- Closes the front of a robot's tilting head round the turning tool flange, and carries the flange's shaft seal.
- Datum: the head's front face, on the tool axis; x across.
- Head: M4 threads at (±36.5, ±42); two Ø4 dowels at (±39, -31), standing 10 mm proud. Their places scatter by ±0.04 mm against the axis.
- Reducer case: Ø80, 5 mm proud, true to the axis. Its screw heads reach 8 mm.
- Seal: 68 x 78 x 6 mm, on the reducer's Ø68 output, from 18 mm.
- Tool flange: a Ø77 skirt turns from 25.5 mm on. A Ø4 gauge pin must go in along x at 30 mm, to set the axis's zero.
- Fork cheeks pass at x = -47 and 67.
- Keep it light. 400 a year.

Two things could centre this cap, and only one may. The reducer's case is true to the axis, so a Ø80.04 bore, 10 mm deep, sits on it and also clears the screw heads. The dowels only stop the cap from turning. Their holes are reamed to 4.1, which gives ±0.05 mm at each dowel and takes the ±0.04 of scatter. Holes of 4.05 would give ±0.025 mm, and the bore's own play ±0.02, which together take the scatter only if both dowels stray the same way. If they stray apart along x, the bore's play is no help: each hole would be 0.015 mm short, and the cap wouldn't go on.

Ahead of a shoulder at 18 mm the seal gets a Ø78 seat. The bore then opens to Ø79, which leaves 1 mm all round the flange's skirt. The round nose, Ø86, reaches 35 mm forward and shelters the gap. A reamed Ø4 hole goes through one side of it at 30 mm for the gauge pin.

The base is 90 x 103 mm and 15 thick. Its half width of 45 clears the nearer cheek by 2 mm. Four counterbores sink the M4 heads.

It is 6061-T6 for weight. All the fits are round, so it is turned from bar; the outline and holes are milled.

CAD program (CadQuery, mm):

```python
"""Head cap."""

import cadquery as cq

LEAD = 0.5  # lead-in chamfer of seats and shaft ends
PLAY = 0.04
J6_ZERO_PIN, J6_ZERO_AT = 4, 106  # across the cap's nose and the flange's skirt, so far from the wrist centre
HEAD_HALF = 45
HEAD_FRONT = 76
CAP_PLAN = (2 * HEAD_HALF, 103, 11)  # width, height, corner radius
CAP_FACE, CAP_NOSE, CAP_NOSE_R = 91, 111, 43
J6_SEAL = 94
CLEARANCE = {3: 3.4, 4: 4.5, 5: 5.5, 6: 6.6, 8: 9, 10: 11, 12: 13.5, 16: 18}
J6_CASE = 80


def chamfered(profile):
    """A profile with its corners (radius, height, chamfer) broken."""
    out = []
    for k, corner in enumerate(profile):
        point = cq.Vector(*corner[:2])
        for other in (profile[k - 1], profile[(k + 1) % len(profile)]) if len(corner) > 2 else (None,):
            cut = point + (cq.Vector(*other[:2]) - point).normalized() * corner[2] if other else point
            out.append((round(cut.x, 3), round(cut.y, 3)))
    return out


CAP_DOWELS = [(-39, -31), (39, -31)]
CAP_DOWEL_HOLE = 4.1  # the J6 case centres the cap, and the two dowels only clock it; they may stray apart by 0.04 each
CAP_T, CAP_H, CAP_SEAL = CAP_FACE - HEAD_FRONT, CAP_NOSE - HEAD_FRONT, J6_SEAL - HEAD_FRONT
CAP_PROFILE = chamfered([(J6_CASE / 2 + PLAY / 2, 0, LEAD), (66, 0), (66, CAP_T - 6), (60, CAP_T), (CAP_NOSE_R + 1.5, CAP_T), (CAP_NOSE_R + 1, CAP_T + 0.5), (CAP_NOSE_R, CAP_H, 2), (39.5, CAP_H, LEAD),
                         (39.5, CAP_SEAL + 8), (39, CAP_SEAL + 7), (39, CAP_SEAL), (35.5, CAP_SEAL), (35.5, 10), (J6_CASE / 2 + PLAY / 2, 10)])

width, height, corner_radius = CAP_PLAN
plan = (
    cq.Workplane("XY")
    .box(width, height, CAP_H, centered=(True, True, False))
    .edges("|Z")
    .fillet(corner_radius)
)

cap = (
    cq.Workplane("XZ")
    .polyline(CAP_PROFILE)
    .close()
    .revolve(360, (0, 0, 0), (0, 1, 0))
    .intersect(plan)
)

# screws and dowels
face = cq.Workplane("XY", origin=(0, 0, CAP_T))
cap = cap.copyWorkplane(face).rarray(73, 84, 2, 2).cboreHole(CLEARANCE[4], 8, 4.5)
cap = cap.copyWorkplane(face).pushPoints(CAP_DOWELS).hole(CAP_DOWEL_HOLE)

# J6 zero pin
nose_side = cq.Workplane("YZ", origin=(CAP_NOSE_R + 0.5, 0, J6_ZERO_AT - HEAD_FRONT))
cap = cap.copyWorkplane(nose_side).pushPoints([(0, 0)]).hole(J6_ZERO_PIN, 5)

result = cap
```
